Behind a robot's printed face sits a rear shell that closes the head and comes off for service. Its four 4.2 × 19 mm tapping screws have 8 mm heads, go in from behind, cross a 3 mm upright plate and must enter the face by 13 mm. They lie 52 mm above the head's nod axis at ±30 mm, and 152 mm above it at ±44. From the plate's rear face the joint with the face is 18 mm back, at the head's widest line, 212 mm across. Ear discs of 116 mm centre on this joint, 110 mm up, and face 5° downward. A forehead panel meets the top edge along a plane that rises 16° to the rear. The back of the head may reach 130 mm behind the plate. Output is 100 a year for at least three years, indoors.

Everything here can be drawn off in one direction. The shell starts at the head's widest line and only narrows toward the back, and the ear notches are half circles that open at the joint. Three years make 300 pieces, enough for a simple two-part tool, so the part is moulded in ABS and painted.

The wall is 2.5 mm thick. Four hollow posts run from the back of the skin to the plate and hold the shell off it. Each ends in a 3 mm floor with a 4.5 mm hole: 3 + 3 + 13 mm use up the 19 mm screw.

The wells are 9 mm wide at the floor, for the 8 mm heads, and open toward the back with 1.1° of draft. The posts have the same draft outside, so their wall stays 1.66 mm. The lower edge is tilted by 2° for release.

CAD program (CadQuery, mm):

```python
"""Skull, the head's rear shell. Z is the height above the floor, and Y points to the rear:
the nod axis lies at y = 15, z = 1264, and the plate's rear face at y = 2."""

import math
import cadquery as cq

# z, x0, x1, front y, back y, y of the widest line, fullness
HEAD_ROWS = [
    (1262, -45, 45, -33, 63, 15, 2), (1272, -54, 54, -45, 72, 15, 2), (1285, -65, 65, -57, 85, 16, 2),
    (1300, -77, 77, -67, 98, 17, 2), (1320, -89, 89, -75, 111, 19, 2.05), (1345, -99, 99, -81, 121, 20, 2.1),
    (1380, -106, 106, -85, 127, 20, 2.1), (1410, -103, 103, -85, 124, 20, 2.1), (1435, -93, 93, -77, 114, 20, 2.05),
    (1458, -76, 76, -60, 98, 20, 2), (1475, -57, 57, -40, 79, 20, 2), (1487, -35, 35, -17, 56, 20, 2),
    (1492, -18, 18, 1, 39, 20, 2), (1493.5, -6, 6, 14, 26, 20, 2)]
HEAD_WALL = 2.5
GLUE = 0.2
SPINE_Y = 15
SERVO = (46, 26, 30)
HEAD_Y = 20
SKULL_FLOOR = 3
DRAFT = 1.1
HEAD_BOSSES = [(-30, 1316), (30, 1316), (-44, 1416), (44, 1416)]
BROW = (-81, 1429)
CROWN_RISE = 16
NAPE_RISE = 2
EAR_AT = (83, 1374)
EAR_D = 116
EAR_DIP = 5
CLEARANCE = {3: 3.4, 4: 4.5, 5: 5.5, 6: 6.6}
SCREW_WELL = 9
SECTIONS, AROUND, SEAM = 20, 16, 180


def smooth(keys, rows):
    """A curve through the rows that never overshoots them, as a function of the key."""
    rates = [[(v - u) / (k1 - k0) for u, v in zip(a, b)] for a, b, k0, k1 in zip(rows, rows[1:], keys, keys[1:])]
    inner = ([2 * p * q / (p + q) if p * q > 0 else 0 for p, q in zip(a, b)] for a, b in zip(rates, rates[1:]))
    slopes = [rates[0], *inner, rates[-1]]

    def at(key):
        k = sum(key >= inner_key for inner_key in keys[1:-1])
        h = keys[k + 1] - keys[k]
        t = (key - keys[k]) / h
        return [(1 + 2 * t) * (1 - t) ** 2 * a + t * (1 - t) ** 2 * h * p + t * t * (3 - 2 * t) * b + t * t * (t - 1) * h * q
                for a, b, p, q in zip(rows[k], rows[k + 1], slopes[k], slopes[k + 1])]
    return at


KEYS = [0]
for a, b in zip(HEAD_ROWS, HEAD_ROWS[1:]):
    KEYS.append(KEYS[-1] + math.hypot(b[0] - a[0], max(abs(v - u) for u, v in zip(a[1:5], b[1:5]))))
head_row = smooth(KEYS, HEAD_ROWS)


def outer(s, angle):
    """The point at s along the rows; the angle runs from the front toward +X."""
    z, x0, x1, front, back, mid, full = head_row(s)
    u, v = math.sin(math.radians(angle)), -math.cos(math.radians(angle))
    r = (abs(2 * u / (x1 - x0)) ** full + abs(v / ((front if v < 0 else back) - mid)) ** full) ** (-1 / full)
    return cq.Vector((x0 + x1) / 2 + r * u, mid + r * v, z)


def normal(s, angle):
    return (outer(s, angle + 2) - outer(s, angle - 2)).cross(outer(s + 1, angle) - outer(s - 1, angle)).normalized()


def inset_point(s, angle, inset):
    """The point that lies inset under the skin; the lowest and the highest section stay level."""
    p, n = outer(s, angle), normal(s, angle)
    if s == 0:
        return p - cq.Vector(n.x, n.y, 0) * (inset / (n.x ** 2 + n.y ** 2))
    if s == KEYS[-1]:
        return p - cq.Vector(0, 0, inset / normal(s, 90).z)
    return p - n * inset


def ring(s, inset):
    """The closed curve all round the head."""
    points = [inset_point(s, SEAM + 360 * (k + 0.5) / AROUND, inset) for k in range(AROUND)]
    return cq.Wire.assembleEdges([cq.Edge.makeSpline(points, periodic=True, parameters=list(range(AROUND + 1)))])


def head(inset=0):
    """The head less inset all round."""
    stations = [KEYS[-1] * k / (SECTIONS - 1) for k in range(SECTIONS - 1)] + [KEYS[-1]]
    return cq.Workplane(obj=cq.Solid.makeLoft([ring(s, inset) for s in stations]))


def drafted(x, y, z, d, length=130):
    """A cone along Y, from its small end, with the mould's draft."""
    return cq.Workplane(obj=cq.Solid.makeCone(
        d / 2, d / 2 + length * math.tan(math.radians(DRAFT)), length, cq.Vector(x, y, z), cq.Vector(0, 1, 0)))


def crown_z(y):
    """The height of the crown's seam, less the glue"""
    rise = math.radians(CROWN_RISE)
    return BROW[1] + (y - BROW[0]) * math.tan(rise) - GLUE / math.cos(rise)


def nape_z(y):
    return HEAD_ROWS[0][0] + (y - SPINE_Y) * math.tan(math.radians(NAPE_RISE))


front, rear = HEAD_Y + 0.1, 150
frame = SPINE_Y - SERVO[1] / 2

extent = (
    cq.Workplane("YZ", origin=(-150, 0, 0))
    .polyline([(front, nape_z(front)), (rear, nape_z(rear)), (rear, crown_z(rear)), (front, crown_z(front))])
    .close()
    .extrude(300)
)
skull = head().cut(head(HEAD_WALL)).intersect(extent)

dip = math.radians(EAR_DIP)
for side in (1, -1):
    seat = cq.Plane((side * EAR_AT[0], HEAD_Y, EAR_AT[1]), (0, -1, 0), (side * math.cos(dip), 0, -math.sin(dip)))
    skull = skull.cut(cq.Workplane(seat).workplane(offset=-40).circle((EAR_D + 1) / 2).extrude(80))

boss_limit = head(HEAD_WALL / 2)
for x, z in HEAD_BOSSES:
    skull = skull.union(drafted(x, frame, z, SCREW_WELL + 3.2).intersect(boss_limit))

# The mould's pins for the four screws
for x, z in HEAD_BOSSES:
    skull = skull.cut(drafted(x, frame + SKULL_FLOOR, z, SCREW_WELL))
    skull = skull.cut(cq.Workplane("XZ", origin=(x, frame, z)).circle(CLEARANCE[4] / 2).extrude(-SKULL_FLOOR))

result = skull
```
